Design the outer end of a wood-burning firebox. The firebox is a horizontal pipe, 508 mm across with an 8 mm wall; its axis is the datum.

The end needs a mouth for stoking with split logs and for raking ash straight off the pipe's floor. A loose fire grate, 370 mm wide and 12 mm thick, with its underside 156 mm below the axis, must slide out through it.

A flat steel door closes on the outside. It is 410 mm wide, its top is 150 mm above the axis, and below it is round to the pipe's outside. It weighs about 11 kg with its fittings. Its hinges are welded on 213 mm to one side of the axis, 75 mm above and below it; a catch goes on 220 mm to the other side. The door has no gasket. Expect direct fire. 40 a year.

The floor settles the mouth. Its lower edge follows the pipe's bore, radius 246 mm, so there is no sill for the ash to catch on. What remains below is a rim as wide as the pipe's wall, 8 mm, and the door closes on that.

At the sides the mouth is straight, 380 mm wide. At the fire grate's level this leaves 5 mm on each side of the 370 mm grate. The top is 135 mm above the axis. Sides and top therefore give the door a flat land of 15 mm, which has to seal metal to metal.

The plate is 8 mm S235, laser cut, and as large as the pipe's outside. It leaves solid steel beside the mouth for hinges and catch. The door's weight pulls on the hinges with about 108 × 213/150 = 150 N, which is small; the thickness is there for the fire and the welds.

The part in FreeCAD (millimetres):

```python
"""Firebox end. The mouth is flush with the floor, so that ash rakes straight out and the fire grate slides through."""

import math

import FreeCAD as App
import Part
from FreeCAD import Vector

PLATE = 8
FIREBOX_R = 254
FUEL_EDGE, FUEL_TOP, FUEL_CORNER, FUEL_LAP = 205, 150, 30, 15


def fuel_outline(r, inset):
    """The fuel door, or the mouth under it: straight at the top and the sides, and round like the barrel below."""
    edge = FUEL_EDGE - inset
    top = FUEL_TOP - inset
    corner = FUEL_CORNER - inset
    low = -math.sqrt(r**2 - edge**2)
    mid = corner * (1 - math.sqrt(0.5))

    right_low, left_low = Vector(0, edge, low), Vector(0, -edge, low)
    right_side, left_side = Vector(0, edge, top - corner), Vector(0, -edge, top - corner)
    right_top, left_top = Vector(0, edge - corner, top), Vector(0, corner - edge, top)

    curves = [
        Part.LineSegment(right_low, right_side),
        Part.Arc(right_side, Vector(0, edge - mid, top - mid), right_top),
        Part.LineSegment(right_top, left_top),
        Part.Arc(left_top, Vector(0, mid - edge, top - mid), left_side),
        Part.LineSegment(left_side, left_low),
        Part.Arc(left_low, Vector(0, 0, -r), right_low),
    ]
    return Part.Face(Part.Wire([c.toShape() for c in curves]))


mouth = fuel_outline(FIREBOX_R - PLATE, FUEL_LAP).extrude(Vector(-PLATE, 0, 0))
end = Part.makeCylinder(FIREBOX_R, PLATE, Vector(-PLATE, 0, 0), Vector(1, 0, 0)).cut(mouth)

result = end
Part.show(result)
```
